A duplex roller chain 10B-2 slides along this part at 0.2 m/s under its share of a 1,000 kg pallet, and must stay in line with its sprockets even when the pallet is pushed sideways. The chain's rows are 16.6 mm apart, each with 9.65 mm between its inner plates, and its rollers hang 2.3 mm above the surface on which the plates slide. Below lies a steel seat 50 mm wide, with rounded edges that leave the middle 38 mm flat, and 1,280 mm long with M4 threads every 200 mm from -600 to +600 mm about its middle; the sliding surface is 10 mm above that seat, and sprocket teeth come within 655 mm of the middle. The yearly need is 360, for dry and dusty halls.

Sliding friction decides the conveyor's motor, so steel plates should run on plastic, without oil that would catch dust. I use HDPE chain guide profile, 40 x 10 mm, sawn to 1,300 mm.

Two ridges keep the chain in line. Each is 9 mm wide and stands between the inner plates of one row, with 0.65 mm of play. They are 2.2 mm high, so on a new strip the rollers pass about 0.1 mm above them and the load rests on the plates.

Both ends are cut at 45°, sloping down and outward, so the chain runs onto a ramp and not against an edge. The strip stops short of the sprocket teeth.

Seven M4 screws hold it. Their heads are countersunk 2 mm below the sliding surface, which leaves that much wear before steel meets steel. It is then replaced by itself, without touching the welded seat.

CAD program (build123d, mm):

```python
"""Wear strip. Chain guide profile for 10B-2, with its underside on z = 0. Its ridges keep the chain in line with the teeth when a pallet is pushed aside."""

from build123d import *

CLEAR = {3: 3.4, 4: 4.5, 5: 5.5, 6: 6.6, 8: 9, 10: 11, 12: 13.5, 16: 17.5}
ROW_PITCH = 16.6
STRIP_L, STRIP_W, STRIP_T, STRIP_SINK, STRIP_SCREWS = 1300, 40, 10, 2, range(-600, 601, 200)
RIDGE_W, RIDGE_H = 9, 2.2  # a ridge of the wear strip stands between the inner plates of each row, 9.65 apart
CUT = Mode.SUBTRACT
X = Vector(1, 0, 0)
Z = Vector(0, 0, 1)


def both(size):
    return -size / 2, size / 2


def across(axis, span):
    """The sketch plane at one end of a span along that axis; it looks toward the other end."""
    return {"X": Plane.YZ.offset(span[0]), "Y": Plane.XZ.offset(-span[1]), "Z": Plane.XY.offset(span[0])}[axis]


def prism(outline, axis, span, mode=Mode.ADD):
    with BuildSketch(across(axis, span)) as shape:
        Polygon(*outline, align=None)
    extrude(shape.sketch, amount=span[1] - span[0], dir=across(axis, span).z_dir, mode=mode)


def revolved(outline, mode=Mode.ADD, at=Plane.XY):
    """An outline of (r, z) about the z axis of that plane."""
    with BuildSketch(Plane(at.origin, at.x_dir, -at.y_dir)) as section:
        Polygon(*outline, align=None)
    revolve(section.sketch, Axis(at.origin, at.z_dir), mode=mode)


def countersunk(size, depth, points, into, sink=0):
    """For ISO 10642 heads, which lie so far under the face."""
    head, hole = 1.12 * size + sink, CLEAR[size] / 2
    for point in points:
        revolved([(0, 0), (head, 0), (hole, head - hole), (hole, depth), (0, depth)], CUT, Plane(point, z_dir=into))


def mitre(point, outward):
    split(bisect_by=Plane(point, z_dir=outward), keep=Keep.BOTTOM)


def mirrored(half):
    return [*half, *[(-u, v) for u, v in reversed(half)]]


RIDGE_TOP, RIDGE_IN, RIDGE_OUT = STRIP_T + RIDGE_H, (ROW_PITCH - RIDGE_W) / 2, (ROW_PITCH + RIDGE_W) / 2
STRIP_OUTLINE = mirrored([(STRIP_W / 2, 0), (STRIP_W / 2, STRIP_T), (RIDGE_OUT, STRIP_T), (RIDGE_OUT, RIDGE_TOP), (RIDGE_IN, RIDGE_TOP), (RIDGE_IN, STRIP_T)])

with BuildPart() as part:
    prism(STRIP_OUTLINE, "X", both(STRIP_L))
    for side in (-1, 1):
        mitre((side * STRIP_L / 2, 0, 0), X * side + Z)
    countersunk(4, RIDGE_TOP, [(x, 0, RIDGE_TOP) for x in STRIP_SCREWS], -Z, STRIP_SINK + RIDGE_H)

result = part.part
```
